Holds a hanging spray nozzle assembly beside the front arm of a drone.

- Datum: the arm's axis at the middle of this part; x along the arm, y away from the nozzles, z up, in mm.
- The arm is a thin-walled carbon tube, 30 outside, which must not be drilled. The position along it is set at assembly.
- The nozzle assembly hangs from a soft flange, 39 x 21 and 7 thick, whose top lies at z = -1.5, centred at y = -36. Two 2.9 x 16 mm tapping screws, with 0.8 mm washers under their heads, come up through it at x = ±14.5.
- The assembly weighs up to 0.2 kg, so 8 N at a 4 g shock. It bends aside when struck.
- Constant spray mist, and vibration from the rotor.
- 6,000 a year.

Since the tube can't be drilled, the part grips it: a slit collar, 39 mm long with a 2.65 mm wall, closed by two M3 screws through lugs. The length spreads the grip over the thin carbon. The bore is 30.2 mm, so that the collar slides to its place before the 1.5 mm slit is pulled in.

Opposite the slit, a 3 mm shelf reaches out over the flange. The 8 N act 18 mm from the collar's wall, which gives about 2.5 MPa in the shelf alone. Stiffness matters more under vibration, so a 2 mm rib runs from each screw boss to the collar.

The bosses rise 10.5 mm above the shelf and give the tapping screws their length of thread. PA6-GF30, injection moulded, makes collar, shelf and bosses in one; side cores form the bore and the slit.

The part in CadQuery (millimetres):

```python
"""Drop adapter. A slit collar on the arm, with a shelf toward -y for the drop."""

from math import radians, tan
import cadquery as cq

DRAFT = 0.6
SLIT, FIT, LEAD_IN = 1.5, 0.1, 0.5  # clamp slit, play of a seat, chamfer at its mouth
M3_CLEAR = 3.4
PILOT_3 = 2.3
TUBE_D = 30
DROP_SIDE = 36
ADAPTER_LONG, ADAPTER_SCREWS, ADAPTER_LUG, ROOT_SCREW = 39, [(-10, 22), (10, 22)], 2.7, 14.5
ROOT_Z = (-1.5, -8.5, -52)


def slope(angle):
    return tan(radians(angle))


def arm_ring(body, long, wall):
    """Adds a collar along x to the body, and bores it for the tube."""
    r, end = TUBE_D / 2 + FIT, long / 2
    collar = cq.Workplane("YZ").circle(TUBE_D / 2 + wall).extrude(end, both=True)
    bore = (
        cq.Workplane("XY")
        .polyline([
            (-end, 0), (-end, r + LEAD_IN), (LEAD_IN - end, r),
            (end - LEAD_IN, r), (end, r + LEAD_IN), (end, 0),
        ])
        .close()
        .revolve(360, (0, 0, 0), (1, 0, 0))
    )
    return body.union(collar).cut(bore)


end = ADAPTER_LONG / 2
bosses = [(ROOT_SCREW, -DROP_SIDE), (-ROOT_SCREW, -DROP_SIDE)]

shelf_long = DROP_SIDE + 11 - 8
shelf = (
    cq.Workplane("XY", origin=(0, -8 - shelf_long / 2, 0))
    .box(ADAPTER_LONG, shelf_long, -2 * ROOT_Z[0])
    .edges("|Z")
    .fillet(5)
)

lug_outline = cq.Sketch().rect(ADAPTER_LONG - 4, 27 - 8).vertices().fillet(4)
lugs = (
    cq.Workplane("XY", origin=(0, (8 + 27) / 2, 0))
    .placeSketch(lug_outline)
    .extrude(ADAPTER_LUG, both=True, taper=1)
)

posts = cq.Workplane("XY").pushPoints(bosses).circle(7 / 2).extrude(12, taper=1)

# 2 thick at the free edge
rib_long = DROP_SIDE - 10
ribs = (
    cq.Workplane("XY")
    .pushPoints([(x, -10 - rib_long / 2) for x, y in bosses])
    .rect(2 + 2 * 10 * slope(DRAFT), rib_long)
    .extrude(10, taper=DRAFT)
)

adapter = arm_ring(shelf.union(lugs).union(posts).union(ribs), ADAPTER_LONG, 2.75)

slit = cq.Workplane("XY").box(ADAPTER_LONG, 30, SLIT, centered=(True, False, True))
screws = cq.Workplane("XY").pushPoints(ADAPTER_SCREWS).circle(M3_CLEAR / 2).extrude(5, both=True)
pilots = (
    cq.Workplane("XY", origin=(0, 0, -2))
    .pushPoints(bosses)
    .circle((PILOT_3 - 0.2) / 2)
    .extrude(15, taper=-1)
)

result = adapter.cut(slit).cut(screws).cut(pilots)
```
